On each side of a tilting camera cradle a round housing, 62 mm across, is carried beside the main camera. One holds a thermal imager, the other a lamp. This bracket holds either. Datum: top edge of the cradle's leg, at the middle of its 12 mm thickness; x outboard, z up.

- Leg: two M4 threads in the top edge, 24 mm apart, 9 mm deep.
- Housing: axis at x 22, z 42, parallel to the leg. Two M4 threads, 24 mm apart, in its underside; the imager's wall is 6 mm thick there, and its threads run right through.
- The main camera's side is at x −20. Inboard of x −6 the cradle's platform lies flush with the leg's top edge.
- Housing up to 0.8 kg, knocks of 3 g. The two cameras must keep their aim to each other.
- Rain and sun.
- Two on each robot, 600 a year.

The housing's aim in the bracket comes from the fit, so the round housing lies in a trough of its own radius, 31 mm, and two screws pull it down. The trough is 40 mm long, which steadies it fore and aft.

On the leg only the screws place the bracket: their 4.5 mm holes, 24 mm apart, let it turn by 0.5 / 24, or 1.2°, either way. So before they are tightened, and before the housing goes on, the 10 mm gap between bracket and main camera is made equal at both ends within 0.1 mm. That leaves 0.1 / 40, or 0.14°.

The part is milled from 6061. It stands on end while its section is cut, so trough and foot come from one setting and stay parallel; then it is laid down and drilled.

The section is 46 mm wide, from x −10 to 36, and 17 mm high. Under the housing 11 mm of metal remain. With a 16 mm screw that leaves 5 mm of thread in the imager's 6 mm wall, and the screw's tip stays 1 mm short of the inside. The threaded hole itself runs through, so these screws have a patch that seals the thread against rain. The screws into the leg are sunk 8 mm, below the housing.

Strength is no issue: the housing's axis is 47 mm from the datum, so a knock gives at most 0.8 × 9.81 × 3 × 0.047 = 1.1 N m on the leg's screws. The lower outer edge has a 4 mm bevel.

The part in FreeCAD (millimetres):

```python
"""Saddle. x is measured from the cradle's middle, so the brief's datum lies at x = 86; z = 0 is the leg's top edge.
PLATFORM_Z and POD_Z are heights over the cradle's tilt axis."""

import FreeCAD as App
import Part
from FreeCAD import Vector

CLEAR = {2: 2.4, 3: 3.4, 4: 4.5, 5: 5.5, 6: 6.6, 8: 9}
COUNTERBORE = {3: 6.5, 4: 8, 5: 10, 6: 11}
LEG_X = 80
LEG_T = 12
PLATFORM_Z = 112
POD_X = 108
POD_Z = 154
POD_D = 62
SADDLE_XS = (76, 122)
SADDLE_L = 40
SADDLE_H = 17
SADDLE_PITCH = 24
DOWN = Vector(0, 0, -1)
SIDES = (-1, 1)


def spots(points, z=0):
    """A place at each point, at height z."""
    return [Vector(x, y, z) for x, y in points]


def drill(shape, places, diameter, depth):
    return shape.cut([Part.makeCylinder(diameter / 2, depth, place, DOWN) for place in places])


def counterbore(shape, places, size, sink, depth):
    shape = drill(shape, places, CLEAR[size], depth)
    return drill(shape, places, COUNTERBORE[size], sink)


SADDLE_FEET = [(LEG_X + LEG_T / 2, side * SADDLE_PITCH / 2) for side in SIDES]
POD_FEET = [(POD_X, side * SADDLE_PITCH / 2) for side in SIDES]

corners = [
    (SADDLE_XS[0], 0),
    (SADDLE_XS[1] - 4, 0),
    (SADDLE_XS[1], 4),
    (SADDLE_XS[1], SADDLE_H),
    (SADDLE_XS[0], SADDLE_H),
    (SADDLE_XS[0], 0),
]
profile = Part.Face(Part.makePolygon([Vector(x, -SADDLE_L / 2, z) for x, z in corners]))
saddle = profile.extrude(Vector(0, SADDLE_L, 0))
pod = Part.makeCylinder(POD_D / 2, SADDLE_L + 2, Vector(POD_X, -SADDLE_L / 2 - 1, POD_Z - PLATFORM_Z), Vector(0, 1, 0))
saddle = saddle.cut(pod)
saddle = counterbore(saddle, spots(SADDLE_FEET, SADDLE_H), 4, 8, SADDLE_H)
saddle = drill(saddle, spots(POD_FEET, SADDLE_H), CLEAR[4], SADDLE_H)

result = saddle.removeSplitter()
Part.show(result)
```
